This is the body of a pocket compass, and everything else is fixed to it. Measure from the centre of its underside, with z up and the hinge toward +y. The lid, 76 mm across, shuts on its rim at z = 11. A bezel ring of 74.87 mm outside diameter is pressed in from above and must stop at z = 3.5. A dial lies on the floor, clamped by a central rivet with a 3 mm tail, which flares to 4 mm at 90 degrees and must end flush underneath. At -y, z = 6, a post with a 2.5 mm riveted tail pulls outward with 30 N. The lid swings on a 1.7 mm pin along x at y = 39.5, z = 9.57, with 20.1 mm between the pin's heads; the lid's own knuckle takes the middle 6.6 mm. The hinge needs friction to hold the lid. Nothing may disturb the needle, and the look is that of an aged instrument. We need 20,000 a year at low cost.

The case must be non-magnetic, take an aged finish and waste little metal, so I draw it from 0.8 mm C260 brass. Unrolled, the ears need the wall to stand about 19 mm high at the hinge, so a blank of about 108 mm makes the 76 mm cup, 21 mm high, in one draw. The rim is then trimmed to z = 11 everywhere but at the ears. The inside corner radius is 1.6 mm, two thicknesses.

The upper wall is skimmed to a 74.8 mm bore, which gives the bezel 0.07 mm of interference. This leaves a 0.6 mm wall and a 0.2 mm step at z = 3.5 as the stop.

The hinge comes from the same sheet. Two ears, each 6.6 mm long, bend outward flush with the rim and curl 290 degrees round the pin. Their bore is 0.03 mm under the pin, for friction. The 6.9 mm gap between them leaves the lid's knuckle 0.15 mm each side. Slots 0.8 mm wide beside the ears run down to z = 9, so that the ears can bend without dragging the wall along.

The post's hole is 2.6 mm. The floor hole is 3.1 mm, countersunk to 4 mm so that the rivet ends flush.

CAD program (CadQuery, mm):

```python
"""Case."""

import math

import cadquery as cq

CASE_D, CASE_H = 76, 11
CASE_T, CASE_CORNER = 0.8, 2.4  # sheet and outside radius at the floor
SEAT_T, SEAT_DEPTH = 0.6, 7.5  # the wall is skimmed for the bezel, whose skirt stops on the step
SEAT_D = CASE_D - 2 * SEAT_T
RIVET_PLAY = 0.1  # holes over the riveted tails
LID_T = 0.6
KNUCKLE_L, KNUCKLE_GAP, CURL = 6.6, 0.15, 290
PIN_D = 1.7
CURL_BORE = PIN_D - 0.03
CURL_R, CURL_MID = CURL_BORE / 2 + LID_T, (CURL_BORE + LID_T) / 2
HINGE_L = 3 * KNUCKLE_L + 2 * KNUCKLE_GAP
HINGE_Y, HINGE_Z = 39.5, CASE_H - CURL_R
NOTCH_Z, NOTCH_R, RELIEF = 9, 0.3, 0.8  # the wall is cut down between and beside the ears
NOTCHES = [(0, KNUCKLE_L + 2 * KNUCKLE_GAP), *((side * (HINGE_L + RELIEF) / 2, RELIEF) for side in (-1, 1))]  # x, width
FOOT_TAIL_D = 3
FOOT_SINK_D = 4
POST_Z = 6
POST_TAIL_D = 2.5


def drum(diameter, height, corner):
    """Form of a drawn cup: closed end on z = 0, mouth up."""
    return cq.Workplane("XY").circle(diameter / 2).extrude(height).faces("<Z").edges().fillet(corner)


def curl(start, sweep, length):
    """A knuckle about the x axis."""

    def polar(radius, angle):
        return radius * math.cos(math.radians(angle)), radius * math.sin(math.radians(angle))

    inner, outer = CURL_MID - LID_T / 2, CURL_MID + LID_T / 2
    middle, end = start + sweep / 2, start + sweep
    return (
        cq.Workplane("YZ")
        .moveTo(*polar(outer, start))
        .threePointArc(polar(outer, middle), polar(outer, end))
        .lineTo(*polar(inner, end))
        .threePointArc(polar(inner, middle), polar(inner, start))
        .close()
        .extrude(length / 2, both=True)
    )


def case_ears():
    """The wall bent outward, flush with the rim, and curled down round the pin."""
    bend_x = (CASE_D - SEAT_T) / 2 + CURL_MID
    inner, outer = CURL_MID - SEAT_T / 2, CURL_MID + SEAT_T / 2
    s = math.sqrt(0.5)
    ears = (
        cq.Workplane("XZ")
        .moveTo(bend_x - outer, HINGE_Z)
        .threePointArc((bend_x - outer * s, HINGE_Z + outer * s), (bend_x, HINGE_Z + outer))
        .lineTo(bend_x + KNUCKLE_L, HINGE_Z + outer)
        .lineTo(bend_x + KNUCKLE_L, HINGE_Z + inner)
        .lineTo(bend_x, HINGE_Z + inner)
        .threePointArc((bend_x - inner * s, HINGE_Z + inner * s), (bend_x - inner, HINGE_Z))
        .close()
        .revolve(360, (0, 0), (0, 1))
    )
    ears = ears.intersect(cq.Workplane("XY").box(HINGE_L, HINGE_Y, CASE_H, centered=(True, False, False)))
    ears = ears.union(curl(90, -CURL, HINGE_L).translate((0, HINGE_Y, HINGE_Z)))
    gap = cq.Workplane("XY").box(KNUCKLE_L + 2 * KNUCKLE_GAP, CASE_H, CASE_H)
    return ears.cut(gap.translate((0, HINGE_Y, HINGE_Z)))


def case_cup():
    inside = drum(CASE_D - 2 * CASE_T, CASE_H - CASE_T, CASE_CORNER - CASE_T)
    cup = (
        drum(CASE_D, CASE_H, CASE_CORNER)
        .cut(inside.translate((0, 0, CASE_T)))
        .faces(">Z")
        .workplane(origin=(0, 0, 0))
        .hole(SEAT_D, SEAT_DEPTH)
        .faces("<Z")
        .workplane(origin=(0, 0, 0))
        .cskHole(FOOT_TAIL_D + RIVET_PLAY, FOOT_SINK_D, 90, CASE_T)
    )
    cup = cup.cut(
        cq.Workplane("XZ", origin=(0, -CASE_D / 2, POST_Z))
        .circle((POST_TAIL_D + RIVET_PLAY) / 2)
        .extrude(-2 * CASE_T)
    )
    cup = cup.cut(
        cq.Workplane("XY", origin=(0, 0, HINGE_Z)).box(HINGE_L, CASE_D, CASE_H, centered=(True, False, False))
    )
    for x, width in NOTCHES:
        cup = cup.cut(
            cq.Workplane("XY", origin=(x, 0, NOTCH_Z))
            .box(width, CASE_D, CASE_H, centered=(True, False, False))
            .edges("|Y")
            .fillet(NOTCH_R)
        )
    return cup


result = case_cup().union(case_ears())
```
